Up to 0.47 N·m, at stall, passes through this wheel, high in a servo's gear train; running free, it turns at about 310 rpm. A 13-tooth steel pinion (module 0.4, 20°, shift +0.4), 9 mm away, drives it at 31:13, and it hands the torque to a coaxial 13-tooth pinion of the same kind, whose toothed end is turned to 5.5 mm and reaches 1.3 mm up from the wheel's underside. A fixed bush, in a boss 4.8 mm in diameter, comes down on the axis to 1.4 mm above that underside; a rib crosses at 2.4 mm, and the neighbours at the side leave a radius of 7 mm. The need is 30,000 a year, running in grease.

The tooth force is 470 / 6.34 = 74 N. On a 2 mm face at module 0.4 that is about 265 MPa at the root, so the wheel is 16MnCr5, case-hardened. A narrower face would raise the stress in proportion.

But the bush comes down to 1.4 mm above the underside, so the middle cannot be 2 mm thick. I turn a dish 0.7 mm deep into the upper face, 10.8 mm across at the top and 9.4 mm at its floor. The teeth keep their full width, over a rim that thins to 0.34 mm at the top, and the bush stands inside the dish with 0.1 mm of end play. So thin a rim backs teeth 0.86 mm deep poorly. If only the 1.3 mm of face over the web carried the force, the root would see 265 × 2 / 1.3 = 408 MPa, which the case-hardened steel still bears at stall.

The 1.3 mm web left under the dish matches the length of the pinion's end. A broached, toothed hole takes it and carries the torque by form. With 31 teeth the tip is 13.2 mm across, which clears the neighbours by 0.4 mm.

The model, in CadQuery:

```python
"""Third wheel."""

import math
import cadquery as cq

PRESSURE_ANGLE, BACKLASH = 20, 0.02
PINION_2, WHEEL_3 = (0.4, 13, 0.4, 6.3), (0.4, 31, 0.1, 13.2)
PINION_3 = PINION_2
PRESS, LIGHT_PRESS = 0.02, 0.01
EDGE = 0.1
STUB_D = 5.5
WHEEL_3_T = 2
DISH_D, DISH_FLOOR_D, DISH_DEPTH = 10.8, 9.4, 0.7
WEB_3 = WHEEL_3_T - DISH_DEPTH


def polar(radius, angle):
    return radius * math.cos(angle), radius * math.sin(angle)


def root_diameter(gear):
    module, count, shift, _ = gear
    return module * (count - 2.5 + 2 * shift)


def teeth(gear, tip_d, thinned=BACKLASH):
    """Involute teeth, the first on +x."""
    module, count, shift, _ = gear
    alpha = math.radians(PRESSURE_ANGLE)
    base_r, root_r, tip_r = module * count / 2 * math.cos(alpha), root_diameter(gear) / 2, tip_d / 2
    at_base = (math.pi / 2 + 2 * shift * math.tan(alpha) - thinned / module) / count + math.tan(alpha) - alpha

    def half_tooth(radius):
        roll = math.acos(min(base_r / radius, 1))
        return at_base - math.tan(roll) + roll

    radii = (root_r, (root_r + tip_r) / 2, tip_r)
    pitch = 2 * math.pi / count
    outline = cq.Workplane("XY").moveTo(*polar(root_r, -half_tooth(root_r)))
    for middle in (k * pitch for k in range(count)):
        rising = [polar(r, middle - half_tooth(r)) for r in radii]
        falling = [polar(r, middle + half_tooth(r)) for r in reversed(radii)]
        outline = (
            outline.threePointArc(rising[1], rising[2])
            .threePointArc(polar(tip_r, middle), falling[0])
            .threePointArc(falling[1], falling[2])
            .threePointArc(polar(root_r, middle + pitch / 2), polar(root_r, middle + pitch - half_tooth(root_r)))
        )
    return outline.close()


def stub_hole(pinion, stub_d):
    """The toothed hole for a pinion's stub: its teeth carry the torque, and it is only so tight that the pinion's bore stays free on its pin."""
    return teeth(pinion, stub_d - PRESS, BACKLASH + LIGHT_PRESS)


r = WHEEL_3[3] / 2
wheel = (
    cq.Workplane("XZ")
    .polyline([(0, 0), (r, 0), (r, WHEEL_3_T - EDGE), (r - EDGE, WHEEL_3_T), (DISH_D / 2, WHEEL_3_T), (DISH_FLOOR_D / 2, WEB_3), (0, WEB_3)])
    .close()
    .revolve(360, (0, 0, 0), (0, 1, 0))
    .intersect(teeth(WHEEL_3, WHEEL_3[3] + 0.02).extrude(WHEEL_3_T))
    .cut(stub_hole(PINION_3, STUB_D).extrude(WEB_3))
)

result = wheel
```
